Two cameras sit on a bar in the head of a lunar rover. The part closes the head from behind.

Datum: middle of the head's tilt axis, x along it, y to the rear, z up.

- Bar: x = ±91.5, z = 28 to 34, rear face at y = 22 with M3 threads at x = ±30, z = 31.
- Cameras: on the bar at x = ±77, 29 mm wide, up to z = 63, back to y = 15. A cable joins them at z = 48.5.
- The front cover meets this part at y = 0. It has pilot holes for 2.9 mm tapping screws at x = ±44, z = 60, driven from behind.
- Neck: 116 mm wide, its top round about the tilt axis with a 26 mm radius. Below the axis its sides drop straight at y = ±26, and from z = -10 it widens to a round stem, 36 mm in radius at z = -24.
- The head tilts 45 degrees each way and may not touch the neck.
- Sun, dust; two a year.

This is half a box with posts inside, made twice a year and hardly loaded. I print it from nylon powder, 2 mm thick, and paint it bright to reflect the sun.

The box spans x = ±102, z = 13 to 76 and reaches back to y = 34, which holds bar and cameras with room for cables. Its edges are rounded by 4 mm and those of the cavity by 2 mm, which keeps the wall at 2 mm all round. With a sharp-edged cavity the wall would thin to 1.2 mm along the edges and to 0.5 mm at the four rear corners, too thin to print soundly.

The underside is hollowed to a 30 mm radius about the tilt axis, 118 mm wide. Being concentric with the neck's round top, the gap stays 4 mm until the head tilts back past 26 degrees; from there the edge drops beside the neck's straight side and the gap narrows. Tilted back by 45 degrees, the lower rear edge swings down toward the widening stem and passes it by about 2 mm; this is why the box begins 13 mm above the axis and goes no lower.

Two short posts bear on the bar and take M3 screws. Two long ones at x = ±44 run forward to the front cover, between the cameras and above their cable. Deep counterbores sink all four heads.

The model, in FreeCAD:

```python
"""Nape shell."""

import FreeCAD as App
import Part
from FreeCAD import Vector

CLEARANCE = {2: 2.4, 2.5: 2.9, 3: 3.4, 4: 4.5, 5: 5.5, 6: 6.6, 8: 9, 10: 11}
COUNTERBORE = {2: 4.4, 2.5: 5.2, 3: 6.2, 4: 7.8, 5: 9.5, 6: 11, 8: 14.5}
NECK_HALF = 58
NECK_R = 26
HEAD_HALF, HEAD_DEPTH, HEAD_Z, HEAD_SHELF = 102, 68, (13, 76), (28, 33)
SHELL_T = 2
TEE_HALF = 22
SEAM = 1


def block(x, y, z):
    return Part.makeBox(x[1] - x[0], y[1] - y[0], z[1] - z[0], Vector(x[0], y[0], z[0]))


def fillet_behind(shape, radius):
    """Rounds every edge except those on the open front at y = 0."""
    return shape.makeFillet(radius, [e for e in shape.Edges if e.CenterOfMass.y > 0.01])


def bore(shape, origin, d, depth):
    """Bores from the origin towards -y."""
    return shape.cut(Part.makeCylinder(d / 2, depth, origin, Vector(0, -1, 0)))


def counterbored(shape, origin, d, depth, sink):
    shape = bore(shape, origin, CLEARANCE[d], depth)
    return bore(shape, origin, COUNTERBORE[d], sink)


HEAD_SCREWS = [(x, sum(HEAD_SHELF) / 2 + 0.5) for x in (-30, 30)]
HEAD_POSTS = [(x, 60) for x in (-44, 44)]


def posts_between(shape, posts, back, split):
    """Bores the posts along y by which screws from behind draw a front shell onto a rear one."""
    for x, z in posts:
        shape = counterbored(shape, Vector(x, back, z), 3, back - split, back - split - 4)
    return shape


def head_shell():
    deep = HEAD_DEPTH / 2
    cavity = block((SHELL_T - HEAD_HALF, HEAD_HALF - SHELL_T), (0, deep - SHELL_T), (HEAD_Z[0] + SHELL_T, HEAD_Z[1] - SHELL_T))
    cavity = fillet_behind(cavity, 4 - SHELL_T)  # keeps the wall even round the edges
    shell = block((-HEAD_HALF, HEAD_HALF), (0, deep), HEAD_Z)
    shell = fillet_behind(shell, 4).cut(cavity)

    bosses = [Part.makeCylinder(5, deep - 0.5, Vector(x, 0, z), Vector(0, 1, 0)) for x, z in HEAD_POSTS]
    bosses += [
        Part.makeCylinder(5, deep - TEE_HALF - 0.5, Vector(x, TEE_HALF, z + 1), Vector(0, 1, 0))
        for x, z in HEAD_SCREWS
    ]
    shell = shell.multiFuse(bosses).removeSplitter()

    for x, z in HEAD_SCREWS:
        shell = counterbored(shell, Vector(x, deep, z), 3, deep - TEE_HALF, deep - TEE_HALF - 4)
    shell = posts_between(shell, HEAD_POSTS, deep, 0)

    neck = Part.makeCylinder(NECK_R + 4, 2 * (NECK_HALF + SEAM), Vector(-NECK_HALF - SEAM, 0, 0), Vector(1, 0, 0))
    return shell.cut(neck).removeSplitter()


result = head_shell()
Part.show(result)
```
